A fishing rod's main tube ends in a plain rear edge, 23.65 mm across, and something has to give it a thread for a removable cap. Taking the tube's rear edge as datum, the foam grip begins 14 mm ahead, and the cap's mouth lies level with the edge. The cap holds a 24.5 mm rubber disc, which this part's rear face must press on 11.4 mm behind the edge. The cap's inside thread is right-hand, 26.7 mm across with 2.5 mm pitch and 0.65 mm depth. Inner tubes up to 20.45 mm across must pass out through the part for repair. It is exposed to sun, rain and the knocks the cap takes. Production is 50,000 a year.

The part is a short adapter with two bores. I mould it in ASA, which stands up to sun, in a split tool: the two halves form the outside thread and cores from both ends form the bores.

The front bore is a 14 mm socket, 23.9 mm at its bottom, which gives 0.25 mm on the diameter for glue. The tube stops on a shoulder where the bore drops to 22 mm. That still leaves about 0.8 mm all round the largest inner tube. Both bores open outward by half a degree, so the cores pull.

Outside it is 26.5 mm across, which gives 0.2 mm of play in the cap. The thread runs 10.4 mm from the rear face and stops 1 mm short of the tube's edge; the rest is plain up to the grip. The thinnest wall, at the front of the socket, is about 1.2 mm. The gate sits where the cap's rim covers it.

CAD program (CadQuery, mm):

```python
"""Butt sleeve. z = 0 is its rear face, 11.4 mm behind the tube's rear edge, and +z points forward, to the grip."""

from math import radians, tan
import cadquery as cq

GLUE = 0.25
DRAFT = tan(radians(0.5))
TAPER = 0.0014  # on the diameter, from a section's joint to its mouth
BUTT_TAPER, BUTT_CONE_L = 0.0004, 150  # under the handle the butt section is nearly parallel
BUTT_MOUTH_D = 23.2
COLLAR_END = 774
SLEEVE_T = 0.6
CORNER = 2  # inside radius of the drawn collar on the tube's front, in thicknesses (SLEEVE_T) of that collar
CAP_L = 15
BUTT_SLEEVE_D = 26.5
CAP_FLOOR = 2
BUMPER_T = 2
BUMPER_SQUEEZE = 0.4
BUTT_SLEEVE_BORE, BUTT_SLEEVE_Z = 22, CAP_FLOOR + BUMPER_T - BUMPER_SQUEEZE  # the sections pass through
GRIP_Z = 29
PITCH = 2.5
THREAD_CREST = 0.7
THREAD_DEPTH, THREAD_FLANK = 0.65, 0.5  # shallow, so that the cap's matching thread strips off its core
SETBACK = (CORNER + 1) * SLEEVE_T
LENGTH = COLLAR_END - SETBACK - CAP_L
REAR_D = BUTT_MOUTH_D + TAPER * BUTT_CONE_L + BUTT_TAPER * (LENGTH - BUTT_CONE_L)


def rod(d, length):
    """A plain rod, with its seam on -x, away from the ends of the thread's turns."""
    return cq.Workplane("XY").circle(d / 2).extrude(length).rotate((0, 0, 0), (0, 0, 1), 180)


def threaded(d, length):
    """A right-hand threaded rod."""
    screw = rod(d, length)
    for turn in range(-1, int(length / PITCH) + 2):
        screw = screw.cut(thread_groove(d / 2 - THREAD_DEPTH, turn * PITCH))
    return screw


def thread_groove(root, z):
    """One turn of the groove, from the height z."""
    half, reach = (PITCH - THREAD_CREST) / 2 - THREAD_FLANK, 1.3
    mouth, top = half + reach * THREAD_FLANK, root + reach * THREAD_DEPTH
    corners = [(root, z - half), (top, z - mouth), (top, z + mouth), (root, z + half)]
    path = cq.Wire.makeHelix(PITCH, PITCH, root, cq.Vector(0, 0, z))
    return cq.Workplane("XZ").polyline(corners).close().sweep(cq.Workplane(obj=path), isFrenet=True)


def butt_sleeve_bore():
    shoulder, end = CAP_L - BUTT_SLEEVE_Z, GRIP_Z - BUTT_SLEEVE_Z
    way, socket = BUTT_SLEEVE_BORE / 2, (REAR_D + GLUE) / 2
    return (
        cq.Workplane("XZ")
        .polyline([(0, 0), (way + DRAFT * shoulder, 0), (way, shoulder), (socket, shoulder),
                   (socket + DRAFT * (end - shoulder), end), (0, end)])
        .close()
        .revolve(360, (0, 0, 0), (0, 1, 0))
    )


thread_l = CAP_L - BUTT_SLEEVE_Z - 1
sleeve = (
    threaded(BUTT_SLEEVE_D, thread_l)
    .union(rod(BUTT_SLEEVE_D, GRIP_Z - CAP_L + 1).translate((0, 0, thread_l)))
    .cut(butt_sleeve_bore())
)

result = sleeve
```
